The rear motor pods of a drone are open at the top and each needs a closure that carries a satellite antenna under a screw-on cap. Heights are from the top face of the pod's neck.

The neck is 41 mm outside and 37 mm in the bore. Four countersunk M3 screws come in radially through its wall, 90° apart, 4.8 mm below the top. The antenna has a flat 36 mm foot with four M3 threads on a 19 mm circle, and a 1.4 mm lead from its middle down into the pod. The plastic cap has an M50 x 1 internal thread from height 0 to 5.3 mm and seats on a rim at 7 mm; above its thread it is 48.9 mm wide.

Loads are small: a 20 g antenna and a hand-tightened cap, in rain and vibration. 200 a year.

All the interfaces are round and share one axis, so this is a lathe part in 6061-T6, drilled in a jig and anodised.

A spigot of 36.96 mm drops 8 mm into the neck. Its wall is 3 mm, bored to 31 mm, which gives the radial screws their thread and leaves room for wiring below. Above, the lid steps out to the M50 x 1 thread and rests on the neck's top face, so the screws only hold it down.

The antenna stands on a floor just 1.5 mm thick, inside a 46 mm recess. Its screws come from below through 3.4 mm holes, and the lead passes a 10 mm hole in the middle. The recess leaves a thin rim at 7 mm height, where the cap seats. Over the last stretch the outside drops to 48.4 mm, which clears the cap.

The model, in build123d:

```python
"""Pod lid. z up; the neck's top face, from which the brief counts heights, is at z = 31."""

import math
from build123d import *

SLIP = 0.04
CLEAR = {2: 2.4, 2.2: 2.6, 2.9: 3.4, 3: 3.4, 4: 4.5}  # clearance holes
NECK_D = 41
NECK_TOP = 31
POD_BORE = 37
CAP_THREAD = 50
LID_FLOOR = 32.5
LID_TOP = 38
LID_SCREW_Z = 26.2
LID_CIRCLE = 19
LID_BOTTOM = 23
LID_BORE = 31
CAP_THREAD_TOP = 36.3
SPIGOT_OUT = [(POD_BORE - SLIP, LID_BOTTOM, 0.5), (POD_BORE - SLIP, NECK_TOP)]
LID_OUT = [*SPIGOT_OUT, (CAP_THREAD, NECK_TOP, 0.7), (CAP_THREAD, CAP_THREAD_TOP - 1), (48.4, CAP_THREAD_TOP - 0.2), (48.4, LID_TOP, 0.4)]
LID_IN = [(LID_BORE, LID_BOTTOM, 0.4), (LID_BORE, NECK_TOP), (10, NECK_TOP), (10, LID_FLOOR), (46, LID_FLOOR), (46, LID_TOP)]
BASE = (Align.CENTER, Align.CENTER, Align.MIN)


def facing(origin, z, x=None):
    return Location(Plane(origin, x_dir=x, z_dir=z))


def polar(radius, degrees):
    return radius * math.cos(math.radians(degrees)), radius * math.sin(math.radians(degrees))


def circle_of(diameter, count=4, start=45):
    return [polar(diameter / 2, start + 360 * k / count) for k in range(count)]


def contour(outside, inside=None):
    """The half section (radius, z) of a turned piece, chamfers included: up the outside and down the inside."""
    ring = [*outside, *(inside or [(0, outside[0][1]), (0, outside[-1][1])])[::-1]]
    corners, out = [Vector(p[0] / 2, p[1]) for p in ring], []
    for k, (p, corner) in enumerate(zip(ring, corners)):
        beside = (corners[k - 1], corners[(k + 1) % len(ring)])
        out += [corner + (other - corner).normalized() * p[2] for other in beside] if len(p) > 2 else [corner]
    return [(v.X, v.Y) for v in out]


def turned(outside, inside=None, grooves=()):
    """That half section as a sketch on XZ, less its grooves."""
    with BuildSketch(Plane.XZ) as half:
        Polygon(*contour(outside, inside), align=None)
        for d, z, width in grooves:
            with Locations((d / 2, z)):
                Rectangle(10, width, align=Align.MIN, mode=Mode.SUBTRACT)
    return half.sketch


def pins(places, d, start, end, mode=Mode.ADD):
    """A round along each place's z, from start to end."""
    with Locations(*[p * Pos(0, 0, min(start, end)) for p in places]):
        Cylinder(d / 2, abs(end - start), align=BASE, mode=mode)


def holes(places, d, depth, above=0):
    pins(places, d, -depth, above, Mode.SUBTRACT)


def on_level(z, spots, down=False):
    return [Pos(x, y, z) * Rot(180 * down, 0, 0) for x, y in spots]


LID_SCREWS = [Rot(0, 0, 45 + 90 * k) * facing((NECK_D / 2, 0, LID_SCREW_Z), (1, 0, 0)) for k in range(4)]

with BuildPart() as lid:
    revolve(turned(LID_OUT, LID_IN), Axis.Z)
    holes(on_level(LID_FLOOR, circle_of(LID_CIRCLE)), CLEAR[3], LID_FLOOR - NECK_TOP)
    holes(LID_SCREWS, 3, 6)

result = lid.part
```
